- Closes a camera clamp by hand on an M6 threaded rod, 1 mm per turn, over 8 mm.
- Distances run outward from the face that presses on a nylon washer, 12 mm outside and 6.4 mm bore.
- The rod's end stands at 17.5 mm when fully open and 25.5 mm when shut. It carries a keeper washer, 8 mm across and 1.6 mm thick, and a screw head 2.5 mm high. These must stop the knob at fully open and should never stick out.
- The rod's axis is 14 mm above a flat turntable, which the knob must not touch.
- Fingers need room between the grip and the jaw behind it.
- Reaction along the rod: up to 2.3 kN.
- Indoor use, 60 a year.

The table limits the grip: 24 mm across leaves 2 mm under it. Twelve shallow flutes give the fingers hold. An 11 mm neck, 10 mm long, sets the grip away from the jaw and presses on the washer.

Inside, a 10.5 mm recess has its floor at 17.5 mm, where the keeper lands at fully open. With the clamp shut, the screw's head reaches 25.5 + 1.6 + 2.5 = 29.6 mm, so a 30 mm long knob hides it.

The M6 thread runs from 7.5 to 17.5 mm. Taking half of π × 6 × 10 mm² as metal, 2.3 kN shears it at about 25 MPa, which suits 6061-T6. The neck's face is the harder case: 61 mm² puts 38 MPa on the nylon, to be watched for creep.

The knob is turned from both ends, a ball mill sinks the flutes, and hard anodising protects the grip.

CAD program (OpenSCAD, mm):

```openscad
// Knob.

$fn = 96;

LEAD_IN = 0.5;
CLEAR = [[2.5, 2.9], [3, 3.4], [4, 4.5], [5, 5.5], [6, 6.6]];
KNOB_L = 30;
KNOB_R = 12;
KNOB_FACE_R = 10.5;
KNOB_STEP_R = 9.5;
KNOB_NECK_R = 5.5;
KNOB_NECK = 10;
KNOB_STEP = 12;
KNOB_GRIP = [14.5, 26];
KNOB_NOSE = 27.5;
KNOB_RECESS_D = 10.5;
KNOB_FLOOR = 17.5;
KNOB_THREAD = 7.5;
FLUTES = 12;
FLUTE_PCR = 13.2;
FLUTE_D = 4;
FLUTE_END = 18;
STUD_D = 6;
eps = 0.01;

KNOB_PROFILE = [
    [KNOB_NECK_R, 0], [KNOB_NECK_R, KNOB_NECK],
    [KNOB_STEP_R, KNOB_NECK], [KNOB_STEP_R, KNOB_STEP],
    [KNOB_R, KNOB_GRIP[0]], [KNOB_R, KNOB_GRIP[1]],
    [KNOB_FACE_R, KNOB_NOSE], [KNOB_FACE_R, KNOB_L - LEAD_IN],
    [KNOB_FACE_R - LEAD_IN, KNOB_L]
];

// A round-ended cutter, its end centred on the origin.
module flute() {
    r = FLUTE_D / 2;
    rotate_extrude() {
        square([r, KNOB_L]);
        intersection() {
            circle(r);
            translate([0, -r]) square([r, 2 * r]);
        }
    }
}

module knob() {
    difference() {
        rotate_extrude()
            polygon(concat([[0, KNOB_L], [0, 0]], KNOB_PROFILE));

        translate([0, 0, -eps])
            cylinder(d = STUD_D, h = KNOB_L);
        translate([0, 0, KNOB_FLOOR])
            cylinder(d = KNOB_RECESS_D, h = KNOB_L - KNOB_FLOOR + eps);
        translate([0, 0, -eps])
            cylinder(d = lookup(STUD_D, CLEAR), h = KNOB_THREAD + eps);

        for (i = [0 : FLUTES - 1])
            rotate([0, 0, i * 360 / FLUTES])
                translate([FLUTE_PCR, 0, FLUTE_END])
                    flute();
    }
}

knob();
```
